A sponsor's message needs a smooth ground of at least 300 x 180 mm on the flank of a satellite, whose soft fabric blankets are uneven and seamed. The blankets form a cylinder of 240 mm radius. Measured round it from the top, the surface is free from 22 degrees to a seam at 76, where a raised cover begins, and over a length of 352 mm. The sheet is bonded on the fabric and rides to orbit, where the pressure outside falls to nothing within minutes. Twelve satellites a year carry one.

A 0.5 mm PET film is stiff enough to bridge the fabric's unevenness, and still bends to the 240 mm radius. I make it 342 mm long and let it span 27 to 76 degrees, an arc of 205 mm. That exceeds what the message needs, ends at the cover's seam, and stays 5 degrees clear of the other limit.

Air caught under such a sheet would blow it off on the way up. So the film is pricked with 170 holes of 1 mm, in 10 rows of 17, about 20 mm apart. No spot is then more than some 15 mm from a way out, and the holes hardly show from a distance. Outline and holes are cut by laser in one go. The film is then strapped round a drum of 240 mm radius, warmed to about 120 °C and cooled there, so that it keeps the curve and does not pull at its bond. Curved cold, it would be strained by only 0.1% and spring flat again.

The part in CadQuery (millimetres):

```python
"""Message sheet."""

import math
import cadquery as cq

SKIN_R = 240
FILM_T = 0.5
SIDE_A = 76
FILM_X, FILM_A, FILM_VENTS = (-280, 62), (27, SIDE_A), (10, 17)


def sin(a):
    return math.sin(math.radians(a))


def cos(a):
    return math.cos(math.radians(a))


def clock(r, a):
    """y and z of the point at radius r and clock angle a."""
    return -r * sin(a), r * cos(a)


def spaced(first, last, steps):
    return [first + (last - first) * k / steps for k in range(steps + 1)]


def rolled_section(x, r, t, first, last):
    """The edge of a rolled sheet of outer radius r, between two clock angles."""
    outer, inner = [[clock(q, a) for a in spaced(first, last, 2)] for q in (r, r - t)]
    return (
        cq.Workplane("YZ", origin=(x, 0, 0))
        .moveTo(*outer[0])
        .threePointArc(outer[1], outer[2])
        .lineTo(*inner[2])
        .threePointArc(inner[1], inner[0])
        .close()
    )


def make_message_sheet():
    """Pricked in rows, so that the air under it gets out."""
    rows, columns = spaced(*FILM_A, 2 * FILM_VENTS[0])[1::2], spaced(*FILM_X, 2 * FILM_VENTS[1])[1::2]
    sheet = rolled_section(FILM_X[0], SKIN_R + FILM_T, FILM_T, *FILM_A).extrude(FILM_X[1] - FILM_X[0])
    for a in rows:
        plane = cq.Plane(origin=(0, *clock(SKIN_R, a)), xDir=(1, 0, 0), normal=(0, *clock(1, a)))
        vents = cq.Workplane(plane).pushPoints([(x, 0) for x in columns]).circle(0.5).extrude(2, both=True)
        sheet = sheet.cut(vents)
    return sheet


result = make_message_sheet()
```
